A valve's spindle is sealed by a PTFE ring in a box, and this part keeps the ring pressed. The ring creeps and wears: expect it to lose up to half its 3 mm height, which the fitter must be able to take up.

Measure from the mouth of the box. It is threaded M14 x 1 to 5.5 mm deep, then smooth, 13 mm in diameter, to its floor at 9 mm. The new ring's top lies 6 mm deep. The spindle is 8.94 mm across and turns by 90°. The lever's underside is 5.5 mm above the mouth. With the lever off, two posts 7 mm high still stand there, their nearest corners 12.6 mm from the spindle's axis.

Gas pressure under the ring is 37.5 bar at most, in the test. The room is wet, and the valve may reach 130 °C. Quantity: 3,000 a year.

Take-up decides the lengths. With a new ring, the hexagon stands 1.5 mm above the box and the thread starts 1.5 mm short of the box's last turn, so the nut can follow the ring down to half its height before either one stops it.

A plain nose, 12.9 mm across, reaches past the thread into the smooth part and presses the ring nearly to its edge. The push from below is small: 3.75 MPa x 70 mm² = 262 N in the test, on four turns of thread.

The 9.1 mm bore clears the turning spindle. The hexagon is 16 mm across flats and 3.5 mm high, which leaves 0.5 mm under the lever. A socket of up to 24 mm outside fits over it between the posts.

Turning from 16 mm hexagon bar leaves the flats as bought. 304 is enough for a wet room, as the ring keeps the gas away. A relief under the hexagon lets the threading tool run out.

The part in CadQuery (millimetres):

```python
"""Packing nut, as it sits on a new ring: z runs outward along the spindle, and the mouth of the box is at z = 30."""

import math

import cadquery as cq

PACK_M, PACK_P = 14, 1


def hex_blank(flats, z0, z1):
    """The turned outline round a hexagon, chamfered at both ends."""
    corners, edge = round(1.16 * flats, 1), round(0.055 * flats, 1)
    return [(flats - 1, z0), (corners, z0 + edge), (corners, z1 - edge), (flats - 1, z1)]


BONNET_TOP = 30
PACKING_Z1 = 24
PACK_THREAD_Z = 24.5
TAKE_UP = 1.5
PACK_AF, PACK_HEX, PACK_TOP, PACK_BORE = 16, BONNET_TOP + TAKE_UP, 35, 9.1
PACK_NOSE_D = PACK_M - PACK_P - 0.1
PACK_OUT = [(PACK_NOSE_D, PACKING_Z1), (PACK_NOSE_D, PACK_THREAD_Z + TAKE_UP), (PACK_M, PACK_THREAD_Z + TAKE_UP + 0.3), (PACK_M, PACK_HEX),
            *hex_blank(PACK_AF, PACK_HEX, PACK_TOP)]
PACK_RELIEF = (PACK_M - 1.4, PACK_HEX - 1.5, PACK_HEX)


def turned(*steps):
    """Revolves (diameter, z) steps about z."""
    points = [(0, steps[0][1]), *[(d / 2, z) for d, z in steps], (0, steps[-1][1])]
    return cq.Workplane("XZ").polyline(points).close().revolve(360, (0, 0, 0), (0, 1, 0))


def groove(d, z0, z1):
    return cq.Workplane("XY", origin=(0, 0, z0)).circle(d / 2 + 5).circle(d / 2).extrude(z1 - z0)


def hexagon(flats, z0, z1):
    corners = flats / math.cos(math.radians(30))
    return cq.Workplane("XY", origin=(0, 0, z0)).polygon(6, corners).extrude(z1 - z0)


nut = (
    turned(*PACK_OUT)
    .intersect(hexagon(PACK_AF, PACKING_Z1, PACK_TOP))
    .cut(groove(*PACK_RELIEF))
    .faces(">Z")
    .workplane(origin=(0, 0, PACK_TOP))
    .hole(PACK_BORE)
)

result = nut
```
